Two of a toy quadcopter's four rotors turn clockwise, seen from above, and this is their propeller. Heights are from the motor's front face.

- Shaft: 0.8 mm across, plain and round, tip at 5.0. The motor can stall at 0.6 mN m.
- Duty: 7 g of lift at 31,000 rpm for no more than 0.3 mN m.
- The shaft stands in a collar with a 4.4 mm hole, top at 3.1.
- The next rotors' axes are 36 mm away, and their propellers are of the same diameter.
- The body's domed roof reaches 5.2 under the tips, on the side toward the middle of the aircraft.
- Nothing may stand higher than 12.
- It hits walls and fingers, should come off rather than bend the shaft, and is pushed back on by hand.

With axes 36 mm apart, 35 mm is the largest sensible diameter: 1 mm stays between the discs. Injection-moulded polypropylene keeps the blades soft in a knock.

The blades pitch from 26 degrees at the axis to 14 at the tip, since the tip moves faster, and are widest, 5.2 mm seen from above, at 10.5 mm radius. An aerofoil section has a 0.8 mm spine so that the melt reaches the tip, and edges of about 0.3 mm. Each blade weighs some 42 mg and pulls outward with 4 N at full speed, only 2 MPa over its root.

The hub is 3.2 mm across and passes into the collar with about 0.6 mm of air. It carries the blades high enough to clear the roof by about 0.9 mm. Its blind bore takes 3.5 mm of shaft and stops on the tip, which sets the height. Three flats, 0.35 mm from the axis, grip the shaft and still let it pull out; a round bore that tight would be harder to push on. A cone at the mouth guides the shaft in.

The model, in CadQuery:

```python
"""White propeller, about the shaft's axis. The motor's front face is at z = 13.9, not at z = 0."""

import math
import cadquery as cq

WALL = 0.9
SHOULDER_Z = 14.8
LEAD_IN = 0.3
PROP_R = 17.5
HUB_R, HUB_Z, HUB_TOP_Z = 1.6, 15.4, 23.5
HUB_BORE_D, HUB_GRIP_D = 1, 0.7  # three flats in the bore grip the 0.8 shaft
BLADE_Z, BLADE_DROOP, CAMBER = 20.85, 1.6, 0.03  # height at the axis, degrees of droop, fall of the mean line per square of the distance across
ROOT_PITCH, TIP_PITCH = 26, 14
PLANFORM = [(0.6, 1.25), (3, 1.65), (5.5, 2.15), (8, 2.5), (10.5, 2.6), (13, 2.45), (15, 2.05), (16.4, 1.5), (17.2, 0.85), (PROP_R, 0.3)]  # radius, half chord
BLADE_T, BLADE_TIP_T, TIP_TAPER = 0.8, 0.55, 0.4  # an aerofoil with edges of 0.3, on a spine thick enough to fill
AEROFOIL = [(1, 0.4), (0.8, 0.85), (0.4, 1), (-0.2, 1), (-0.65, 0.88), (-1, 0.32)]  # from nose to tail: place on the half chord, share of the thickness
MOTOR_TOP_Z = SHOULDER_Z - WALL
SHAFT_OUT = 5


def tan(degrees):
    return math.tan(math.radians(degrees))


def blade_point(hand, r, ahead, above=0):
    """A point on the blade's twisted and cambered mean surface, so far toward its leading edge, or above it."""
    pitch = ROOT_PITCH + (TIP_PITCH - ROOT_PITCH) * r / PROP_R
    return cq.Vector(r, hand * ahead, BLADE_Z - r * tan(BLADE_DROOP) + ahead * tan(pitch) - CAMBER * ahead ** 2 + above)


def blade_section(hand, r, half):
    thick = min(BLADE_T, BLADE_TIP_T + (PROP_R - r) * TIP_TAPER)
    back, face = ([blade_point(hand, r, place * half, side * share * thick / 2) for place, share in AEROFOIL] for side in (1, -1))
    return cq.Wire.assembleEdges([
        cq.Edge.makeSpline(back),
        cq.Edge.makeLine(back[-1], face[-1]),
        cq.Edge.makeSpline(face[::-1]),
        cq.Edge.makeLine(face[0], back[0]),
    ])


def propeller(hand):
    """hand 1 lifts when it turns anticlockwise as seen from above, -1 clockwise."""
    blade = cq.Workplane(obj=cq.Solid.makeLoft([blade_section(hand, *row) for row in PLANFORM]))
    dome_z, bore_top = HUB_TOP_Z - HUB_R, MOTOR_TOP_Z + SHAFT_OUT
    hub = (
        cq.Workplane("YZ")
        .moveTo(0, HUB_TOP_Z)
        .lineTo(0, HUB_Z)
        .lineTo(HUB_R - 0.06, HUB_Z)
        .lineTo(HUB_R, dome_z - 2.3)
        .lineTo(HUB_R, dome_z)
        .threePointArc((HUB_R * math.sqrt(0.5), dome_z + HUB_R * math.sqrt(0.5)), (0, HUB_TOP_Z))
        .close()
        .revolve(360, (0, 0), (0, 1))
    )
    # the bore; the shaft's tip stops on its floor
    base = cq.Workplane("XY", origin=(0, 0, HUB_Z))
    grip = base.polygon(3, HUB_GRIP_D / math.cos(math.pi / 3)).extrude(bore_top - HUB_Z)
    bore = base.circle(HUB_BORE_D / 2).extrude(bore_top - HUB_Z).intersect(grip)
    lead_in = cq.Workplane(
        obj=cq.Solid.makeCone(HUB_BORE_D / 2 + 0.1, HUB_GRIP_D / 2 - 0.05, LEAD_IN, pnt=cq.Vector(0, 0, HUB_Z))
    )
    return (
        hub
        .union(blade)
        .union(blade.rotate((0, 0, 0), (0, 0, 1), 180))
        .cut(bore)
        .cut(lead_in)
    )


result = propeller(-1)
```
